This part closes the underside of a 6.2 kg floor heater's hollow base and carries its feet. Coordinates: x sideways, y back, z up from the floor.

- The cover's inner wall reaches x ±147.7, y -128.8 and y +148.8 at z 5, and leans in by about 0.5 mm up to z 7.5. It bows outwards at radii of about 747 (sides), 597 (front) and 277 (back), and its four corners are rounded at 7 mm.
- Four cover bosses face down at z 64, at x ±100, y -45 and 102, cored for 4.2 mm tapping screws driven from below.
- Six rubber feet, 20 mm across and 5 high, at (±122, -96), (±122, 102), (0, -116), (0, 136). At the outer side of each, the cover rests on this part at z 7.5.
- A 0.64 kg steel plate, 170 x 160 mm, centred, underside at z 17.5, with 4.5 mm holes at (0, -45) and (0, 25).
- A linkage sweeps above z 28 in the middle.
- One foot may briefly take the full 61 N.
- Indoors, dry. 100,000 a year.

The part has to spread foot loads, hold a plate and reach four bosses high above it. One ABS V0 moulding does all three.

The floor is 2.5 mm thick, from z 5 to 7.5, and stays 0.5 mm inside the cover's wall. Alone it would flex between the feet, so ribs 10 mm high and 1.8 mm thick at the root run in both directions and tie the feet together. Their tops lie at z 17.5 and carry the steel plate directly. Two cored bosses at rib crossings take its screws.

Four hollow towers rise to the cover's bosses at z 64. Each is 14 mm across at the top and open from below, with a 10 mm well that lets a short 13 mm screw and its driver reach the top. Solid towers would sink and cool slowly. Towers, wells and ribs all have 1 degree of draft, so the tray leaves a plain two-part mould without slides.

The model, in CadQuery:

```python
"""Base tray."""

from itertools import product as grid
from math import hypot, radians, tan
import cadquery as cq

WALL, RIB, DRAFT = 2.5, 1.5, 1
PILOT = {2.9: 2.3, 3.5: 2.7, 4.2: 3.3}  # holes for tapping screws
CLEAR = {2.9: 3.2, 3: 3.4, 4: 4.5, 4.2: 4.5, 8: 8.2, 10: 10.2}
BASE_WALL, BASE_RIM, BASE_EDGE = 3, 4, 10
# each side's reach, bow radius and lean (inward per mm of height)
BASE_FRONT, FRONT_BOW, FRONT_LEAN = 132, 600, 12 / 68
BASE_SIDE, SIDE_BOW, SIDE_LEAN = 151, 750, tan(radians(11))
BASE_BACK, BACK_BOW, BACK_LEAN = 152, 280, 13 / 78
FOOT_H, TRAY_PLAY, TOWER_TOP = 5, 0.5, 64
FOOT_X, FOOT_YS, MIDDLE_FOOT_YS = 122, (-96, 102), (-116, 136)
TRAY_RIB_H, TRAY_RIB_XS, TRAY_RIB_YS = 10, (-100, -50, 50, 100), (FOOT_YS[0], -45, 25, FOOT_YS[1])
TOWERS, BALLAST_SCREWS = list(grid(TRAY_RIB_XS[::3], TRAY_RIB_YS[1::2])), list(grid([0], TRAY_RIB_YS[1:3]))
BALLAST_Z = FOOT_H + WALL + TRAY_RIB_H


def bowed_side(reach, bow, lean, turn, depth, height=20):
    """The lower part of one bowed wall: a wide cone, its wall at -x before the turn."""
    radius = bow - depth * hypot(1, lean)
    side = cq.Solid.makeCone(radius, radius - height * lean, height, cq.Vector(bow - reach, 0, BASE_RIM))
    return cq.Workplane(obj=side).rotate((0, 0, 0), (0, 0, 1), turn)


def base_body(depth=0):
    """The foot of the base, bowed on all four sides."""
    return (
        bowed_side(BASE_FRONT, FRONT_BOW, FRONT_LEAN, 90, depth)
        .intersect(bowed_side(BASE_BACK, BACK_BOW, BACK_LEAN, -90, depth))
        .intersect(bowed_side(BASE_SIDE, SIDE_BOW, SIDE_LEAN, 0, depth))
        .intersect(bowed_side(BASE_SIDE, SIDE_BOW, SIDE_LEAN, 180, depth))
        .edges("not (<Z or >Z)")
        .fillet(BASE_EDGE - depth)
    )


def cones(points, z, diameter, height, draft=0.5):
    """Drafted bosses or core pins, hanging from z; the diameter holds at the top."""
    far = diameter / 2 + height * tan(radians(draft))
    pin = cq.Solid.makeCone(diameter / 2, far, height, cq.Vector(0, 0, 0), cq.Vector(0, 0, -1))
    return cq.Workplane("XY", origin=(0, 0, z)).pushPoints(points).eachpoint(lambda loc: pin.moved(loc))


def ribs(points, length, width):
    return (
        cq.Workplane("XY", origin=(0, 0, FOOT_H + WALL))
        .pushPoints(points)
        .rect(length, width)
        .extrude(TRAY_RIB_H, taper=DRAFT)
    )


tray = base_body(BASE_WALL + TRAY_PLAY).intersect(
    cq.Workplane("XY", origin=(0, 0, FOOT_H)).box(400, 400, WALL, centered=(True, True, False))
)

# ribs from foot to foot
tray = tray.union(ribs(list(grid([0], TRAY_RIB_YS)), 2 * FOOT_X + 12, RIB + 0.3))
for xs, (front, back) in ((TRAY_RIB_XS, FOOT_YS), ([0], MIDDLE_FOOT_YS)):
    tray = tray.union(ribs(list(grid(xs, [(front + back) / 2])), RIB + 0.3, back - front))

# hollow screw towers
screw_holes = (
    cq.Workplane("XY", origin=(0, 0, TOWER_TOP - WALL))
    .pushPoints(TOWERS)
    .circle(CLEAR[4.2] / 2)
    .extrude(WALL)
)
tray = (
    tray.union(cones(TOWERS, TOWER_TOP, 14, TOWER_TOP - FOOT_H - 1, DRAFT))
    .cut(screw_holes)
    .cut(cones(TOWERS, TOWER_TOP - WALL, 10, TOWER_TOP, DRAFT))
)

# ballast screw bosses
tray = tray.union(cones(BALLAST_SCREWS, BALLAST_Z, 8.4, TRAY_RIB_H + 1)).cut(
    cones(BALLAST_SCREWS, BALLAST_Z, PILOT[4.2] + 0.1, TRAY_RIB_H + 0.7, -0.5)
)

result = tray
```
